This joint carries a vertical mill's head on its ram and lets it nod 45 degrees and swivel 90 degrees each way. From the nod's level pivot, a 28 mm pin, it fills a fork 110 mm wide with ears of 80 mm radius; three M12 bolts cross the fork at 52 mm radius, 120 degrees apart, and an upright single-thread worm (module 2, pitch diameter 26) turns it from 103 mm behind. The head's flange seats 125 mm ahead on a 100 mm spigot, whose 46-tooth gear is centred at 89 mm, with its cross worm 56.5 mm above the swivel axis in a 26 mm bush and a 12 mm journal; four M12 T-bolts with heads 18 x 20 x 8 hold the flange at 68 mm radius, 39 degrees above and below level on both sides, each axis sees up to 0.86 kN m among iron dust, and 2,500 are needed yearly.

Two tilting axes, two worm drives and their clamps meet in one block, so I cast it in grey iron and mill it on five axes. Sand cores form the bolt slots, which need no machining at 15 mm wide.

Each slot sweeps the full 90 degrees of nod. Three fit, with about 10.7 mm of iron between them; four would use up the whole circle. A sand core can wander by a millimetre or more, so a bolt at 45 degrees still has 2.1 mm left before the slot's end. Slots 2 mm shorter at both ends would leave it only 0.14 mm, and the full nod wouldn't be assured. With 40 kN a bolt, one side of the fork holds 3 x 40 kN x 0.15 x 52 mm = 0.94 kN m, still to be tested.

The nod's teeth are cut straight into the casting. There are 27 of the 90 in a full wheel: 45 degrees takes 11.25 on either side of the middle one, and 13 are there.

In front, a round T-slot lets the head's bolts follow the swivel. Its neck is 13 mm wide, its lips are 10 thick and the room behind them is 22 wide; the heads enter through a 29 mm opening. At 51 degrees of swivel either way one bolt stands over that opening with nothing to grip, and at 45 degrees 40 kN would crush the ends of the lips under it. Some bolt would cross the opening wherever it lay, so within 20 degrees of it that bolt must stay slack; the other three hold 3 x 40 kN x 0.15 x 68 mm = 1.22 kN m. A plate under the worm's bush has to say "31 to 71 degrees either way: leave the lowest nut slack". I ask the designer of the machine's name plate for it, 30 x 50 mm and 1 mm thick, and the flange's flat has two 3 mm holes for its pins. The 100 mm bore is 46 deep to take the gear.

CAD program (CadQuery, mm):

```python
"""Ram adapter."""

from math import acos, cos, degrees, hypot, pi, radians, sin, tan
import cadquery as cq

BOTH = (-1, 1)


def polar(r, angle):
    return r * cos(radians(angle)), r * sin(radians(angle))


RUN = 0.06
TICK_D, TICK_DEPTH, TICK_MAJOR = 1, 0.15, 1.6
DRAFT = 0.02
WAY_PLAY = 0.04
EAR_R = 80
TONGUE_HALF = 55
PIVOT_D = 28
NOD_BOLT_R = 52
NOD_BOLT_ANGLES = (60, 180, 300)
NOD = 45
NOD_MODULE = 2
NOD_TEETH = 90
NOD_WORM_D = 26
NOD_SECTOR = 13
NOD_SECTOR_W = 18
ADAPTER_L = 125
FLANGE_D = 184
FLANGE_HALF = 86
HEAD_SPIGOT = 100
T_SLOT_R = 68
SWIVEL_MODULE = 2
SWIVEL_TEETH = 46
SWIVEL_WORM_D = 21
SWIVEL_GEAR_X = 89
SWIVEL_GEAR_W = 18
WORM_BORE = 26
WORM_BUSH_THREAD = 28
WORM_BUSH_HEAD = 32
SWIVEL_WORM_Z = (SWIVEL_MODULE * SWIVEL_TEETH + SWIVEL_WORM_D) / 2


def flank(module, teeth, backlash):
    """A 20 degree involute from root to tip, as (radius, half the tooth's angle)."""
    pitch_r, pressure = module * teeth / 2, radians(20)
    base, root, tip = pitch_r * cos(pressure), pitch_r - 1.25 * module, pitch_r + module
    half = lambda r: degrees((pi * module - backlash) / 4 / pitch_r + tan(pressure) - pressure - tan(acos(base / r)) + acos(base / r))
    return [(r, half(r)) for r in (root, pitch_r, tip)]


def toothed(side, teeth, numbers, level, turn):
    """The outline of a sector with the numbered teeth, square to y and turned about it."""
    wire = cq.Workplane(cq.Plane((0, level, 0), (-1, 0, 0), (0, 1, 0))).moveTo(0, 0)
    for k in numbers:
        a = 360 * k / teeth + turn
        up, down = [polar(r, a - h) for r, h in side], [polar(r, a + h) for r, h in reversed(side)]
        if k == numbers[0]:
            wire = wire.lineTo(*up[0])
        else:
            wire = wire.threePointArc(polar(side[0][0], a - 180 / teeth), up[0])
        wire = (
            wire.threePointArc(up[1], up[2])
            .threePointArc(polar(side[-1][0], a), down[0])
            .threePointArc(down[1], down[2])
        )
    return wire.close().val()


def wheel_teeth(module, teeth, worm_d, width, numbers):
    """A worm wheel's sector about y, its teeth leaning by the lead angle of a right-hand worm."""
    side, twist = flank(module, teeth, 0.25 * module), degrees(width / worm_d / teeth)
    return cq.Solid.makeLoft([toothed(side, teeth, numbers, s * width / 2, s * twist) for s in BOTH], True)


def adapter_form():
    """As cast, parted on y = 0, without the rib for the worm's teeth; origin on the pivot."""
    back, half, r = 74, TONGUE_HALF + 3, EAR_R - 2
    high = FLANGE_HALF + 3
    flange = (
        cq.Workplane("YZ", origin=(back - 3, 0, 0))
        .circle(FLANGE_D / 2)
        .extrude(ADAPTER_L + 6 - (back - 3))
        .faces("<X").edges().fillet(6)
    )
    x0, x1, draw = back - 2, ADAPTER_L + 5, high * DRAFT
    drafted = (
        cq.Workplane("XY")
        .polyline([(x0 + draw, -high), (x1 - draw, -high), (x1, 0), (x1 - draw, high), (x0 + draw, high), (x0, 0)])
        .close()
        .extrude(FLANGE_D, both=True)
    )

    def web(y):
        by = abs(y) * DRAFT
        u0, u1 = 6 + by, back + 12 - by
        lean = (r - 0.5 - 72) / (back + 6)
        v0, v1 = (r - 0.5 - (u - 6) * lean - by * hypot(1, lean) for u in (u0, u1))
        return cq.Wire.makePolygon([cq.Vector(*p) for p in ((u1, y, v1), (u0, y, v0), (u0, y, -v0), (u1, y, -v1))], close=True)

    ear = (
        cq.Workplane("XY")
        .polyline([(0, -half), (r - half * DRAFT, -half), (r, 0), (r - half * DRAFT, half), (0, half)])
        .close()
        .revolve(360, (0, 0), (0, 1))
    )
    # for the swivel worm's bush
    pad = cq.Solid.makeCone(20, 20 + 45 * DRAFT, 45, cq.Vector(SWIVEL_GEAR_X, FLANGE_HALF + 2.5, SWIVEL_WORM_Z), cq.Vector(0, -1, 0))
    return (
        flange.intersect(drafted)
        .union(cq.Workplane(obj=cq.Solid.makeLoft([web(y) for y in (-half, 0, half)], True)))
        .union(ear)
        .union(cq.Workplane(obj=pad))
    )


def adapter_core():
    """The slots of the three clamp bolts, and the pivot's hole."""
    core = cq.Workplane("XZ").circle(PIVOT_D / 2 - 3).extrude(TONGUE_HALF + 4, both=True)
    inner, outer = NOD_BOLT_R - 7.5, NOD_BOLT_R + 7.5
    for a in NOD_BOLT_ANGLES:
        start, end = a - NOD - 0.7, a + NOD + 0.7  # at full nod a bolt keeps 2 mm for the core to wander
        slot = (
            cq.Workplane("XZ")
            .moveTo(*polar(outer, start))
            .threePointArc(polar(outer, a), polar(outer, end))
            .tangentArcPoint(polar(inner, end), relative=False)
            .threePointArc(polar(inner, a), polar(inner, start))
            .tangentArcPoint(polar(outer, start), relative=False)
            .close()
            .extrude(TONGUE_HALF + 4, both=True)
        )
        core = core.union(slot)
    return core


ADAPTER_FACE, WORM_MOUTH, ROUND_T_SLOT = (ADAPTER_L, 0, 0), (SWIVEL_GEAR_X, FLANGE_HALF, SWIVEL_WORM_Z), (13, 22, 10, 19)  # neck, head, lip, depth
neck, head, lip, depth = ROUND_T_SLOT
scale_r = FLANGE_D / 2 - 2

body = (
    adapter_form()
    .union(cq.Workplane(obj=wheel_teeth(NOD_MODULE, NOD_TEETH, NOD_WORM_D, NOD_SECTOR_W, range(-NOD_SECTOR, NOD_SECTOR + 1))))
    .cut(adapter_core())
)

# faces
body = body.intersect(
    cq.Workplane("XY").box(ADAPTER_L + 100, 2 * FLANGE_HALF, 200).translate(((ADAPTER_L - 100) / 2, 0, 0))
)
cheek = cq.Workplane("XZ", origin=(0, -(TONGUE_HALF - WAY_PLAY), 0))
relief = (
    cheek.circle(EAR_R + 1.5).extrude(FLANGE_HALF)
    .union(cq.Workplane("XZ", origin=(-15, -(TONGUE_HALF - WAY_PLAY), 0)).rect(170, 200).extrude(FLANGE_HALF))
)
body = body.cut(relief).cut(relief.mirror("XZ"))

# the pivot and the head's spigot
body = body.cut(cq.Workplane("XZ").circle((PIVOT_D + RUN) / 2).extrude(TONGUE_HALF, both=True))
face = cq.Plane(ADAPTER_FACE, (0, 0, 1), (-1, 0, 0))
body = body.cut(
    cq.Workplane(face).circle(HEAD_SPIGOT / 2).extrude(ADAPTER_L - SWIVEL_GEAR_X + SWIVEL_GEAR_W / 2 + 1)
)

# the worm's bush; attachments
worm_end = 27 + FLANGE_HALF - 9
worm_bore = (
    cq.Workplane("XY", origin=WORM_MOUTH)
    .polyline([
        (0, 0),
        ((WORM_BUSH_HEAD + 1) / 2, 0),
        ((WORM_BUSH_HEAD + 1) / 2, -4),
        (WORM_BUSH_THREAD / 2, -4),
        (WORM_BUSH_THREAD / 2, -27),
        (WORM_BORE / 2, -27),
        (WORM_BORE / 2, -worm_end),
        (6, -worm_end),
        (6, -worm_end - 26),
        (0, -worm_end - 26),
    ])
    .close()
    .revolve(360, (0, 0), (0, 1))
)
attachments = (
    cq.Workplane("XZ", origin=(0, -FLANGE_HALF, 0))
    .pushPoints([(94, 16), (94, -26), (117, -12)])
    .circle(4)
    .extrude(-6)
)
# for the pins of the plate that tells which nut stays slack
plate_pins = (
    cq.Workplane("XZ", origin=(0, FLANGE_HALF, 0))
    .pushPoints([(98, -20), (98, 20)])
    .circle(1.5)
    .extrude(9)
)
body = body.cut(worm_bore).cut(attachments).cut(plate_pins)

# the round T-slot, and the hole that lets its bolts in
t_slot = (
    cq.Workplane("XY")
    .polyline([
        (ADAPTER_L + 1, T_SLOT_R + neck / 2),
        (ADAPTER_L - lip, T_SLOT_R + neck / 2),
        (ADAPTER_L - lip, T_SLOT_R + head / 2),
        (ADAPTER_L - depth, T_SLOT_R + head / 2),
        (ADAPTER_L - depth, T_SLOT_R - head / 2),
        (ADAPTER_L - lip, T_SLOT_R - head / 2),
        (ADAPTER_L - lip, T_SLOT_R - neck / 2),
        (ADAPTER_L + 1, T_SLOT_R - neck / 2),
    ])
    .close()
    .revolve(360, (0, 0), (1, 0))
)
entry = cq.Workplane(face).center(-T_SLOT_R, 0).circle(29 / 2).extrude(depth)
body = body.cut(entry).cut(t_slot)

# the scale's rim and its ticks
rim = cq.Workplane("YZ", origin=(ADAPTER_L - lip, 0, 0)).circle(FLANGE_D).circle(scale_r).extrude(lip + 1)
body = body.cut(rim)
for angles, length in (
    ([a for a in range(-60, 61, 5) if a % 15], 3),
    (list(range(-60, 61, 15)), 3 * TICK_MAJOR),
):
    marks = (
        cq.Workplane(face)
        .pushPoints([polar(scale_r - TICK_DEPTH + TICK_D / 2, a) for a in angles])
        .circle(TICK_D / 2)
        .extrude(length)
    )
    body = body.cut(marks)

result = body
```
